Each jaw of a small gripper needs a soft facing that keeps a 250 g part from slipping, with a safety factor of three, when two jaws press with 7.6 N each. The metal face behind it is 18 mm long and 9.6 high, with a 120° notch 8 mm wide across its middle, rounded to a 4 mm radius at its bottom and 2 mm at its shoulders, and the facing has 0.5 mm of room before the jaws meet. A jam can raise the force to 52 N; 2,000 facings are needed a year.

The part weighs 2.45 N, so the facing needs a friction of 2.45 × 3 / (2 × 7.6) = 0.48. Rubber on dry parts should give about that, to be tested on real ones. I use self-adhesive NBR sheet, 0.5 mm thick to fill the room given.

The sheet is thin enough to be cut flat and then laid into the notch, so no mould is needed. Fitted, the pad is 16 mm long and 8 mm high. That keeps its edges 1 mm inside the jaw's ends and 0.8 mm inside its top and bottom, where a passing part would otherwise catch them. The corners have a 1 mm radius, since a sharp corner is where a bonded sheet starts to peel.

The model, in CadQuery:

```python
"""Pad."""

from math import radians, tan
import cadquery as cq

BEND = 30
VEE_W, VEE_R, SHOULDER_R = 8, 4, 2  # the notch that centres round work
PAD_L, PAD_H, PAD_T, PAD_R = 16, 8, 0.5, 1
SLOPE = tan(radians(BEND))


def vee(face, hollow, shoulder, half=VEE_W / 2):
    """Corners (x, y, radius) of the notch."""
    return [(-half, face, shoulder), (0, face + half * SLOPE, hollow), (half, face, shoulder)]


shift = PAD_T * tan(radians(BEND / 2))
face = vee(0, VEE_R - PAD_T, SHOULDER_R + PAD_T, VEE_W / 2 - shift)
back = vee(PAD_T, VEE_R, SHOULDER_R)[::-1]
end = PAD_L / 2
strip = [(-end, 0, 0), *face, (end, 0, 0), (end, PAD_T, 0), *back, (-end, PAD_T, 0)]

pad = (
    cq.Workplane("XY", origin=(0, 0, -PAD_H / 2))
    .polyline([(x, y) for x, y, r in strip])
    .close()
    .extrude(PAD_H)
)
for x, y, r in face + back:
    pad = pad.edges(cq.selectors.NearestToPointSelector((x, y, 0))).fillet(r)
pad = pad.edges("|Y").fillet(PAD_R)

result = pad
```
